On a small rotor head, a pushrod raises and lowers a spinning slider through this part, which itself stands still. It holds the outer rings of two ball bearings, 10 mm outside and 3 mm wide, whose far faces are 10 mm apart on the rotor's axis; spinning parts lie above and below, with 11 mm between them, and a spacer, 7.6 mm outside, spins between the bearings. The pushrod's pivot bush, bored for an M2 screw that reaches 5.3 mm into this part, seats on a face 9 mm from the rotor's axis and 3 mm to the left of it, at mid-height, and brings up to 139 N up or down along the rod, which leans 17 degrees, when its servo stalls at fine pitch; one part a year, for indoor use.

The spinning neighbours leave 11 mm, and the bearings span 10 mm. I make the part 10 mm high, which leaves 0.5 mm of air at each end.

It is a ring with a lug on one side, so I mill the outline from 6061 aluminium and bore it in the same clamping. The ring is 12 mm outside and 10.02 mm inside. The 0.02 mm is for retaining compound: a press fit firm enough to hold would squeeze the bearings' thin outer rings and take up their play. Both mouths have a 0.3 mm lead-in.

The lug is 5 mm wide and ends at the bush's seat. Its M2 thread runs through into the bore, which gives about 5 mm of thread in a place where the ring alone would give 1 mm. Fillets of 2.2 mm lead the pushrod's force from the lug into the thin ring.

CAD program (CadQuery, mm):

```python
"""Collar."""

import cadquery as cq

BEARING_BOND = 0.02  # on a seat or off an axle whose bearing is fixed with retaining compound
LEAD_IN = 0.3
COLLAR_D, COLLAR_H = 12, 10
COLLAR_LUG_X, COLLAR_LUG_W, COLLAR_LUG_Y = -3, 5, 9
SLIDER_BEARING = (6, 10, 3)  # MR106
SLIDER_SEAT = SLIDER_BEARING[1] + BEARING_BOND


def make_collar():
    lug = cq.Workplane(origin=(COLLAR_LUG_X, 1, 0)).box(
        COLLAR_LUG_W, COLLAR_LUG_Y - 1, COLLAR_H, centered=(True, False, False)
    )
    lug_bore = (
        cq.Workplane("XZ", origin=(COLLAR_LUG_X, COLLAR_LUG_Y, COLLAR_H / 2))
        .circle(2 / 2)
        .extrude(COLLAR_LUG_Y - 2)
    )
    return (
        cq.Workplane()
        .circle(COLLAR_D / 2)
        .extrude(COLLAR_H)
        .union(lug)
        .edges("|Z")
        .edges(cq.selectors.BoxSelector((-COLLAR_D / 2, 2, 0), (0, COLLAR_D / 2, COLLAR_H)))
        .fillet(2.2)
        .faces(">Z")
        .workplane(origin=(0, 0, 0))
        .hole(SLIDER_SEAT)
        .edges("%CIRCLE")
        .edges(cq.selectors.RadiusNthSelector(1))
        .chamfer(LEAD_IN)
        .cut(lug_bore)
    )


result = make_collar()
```
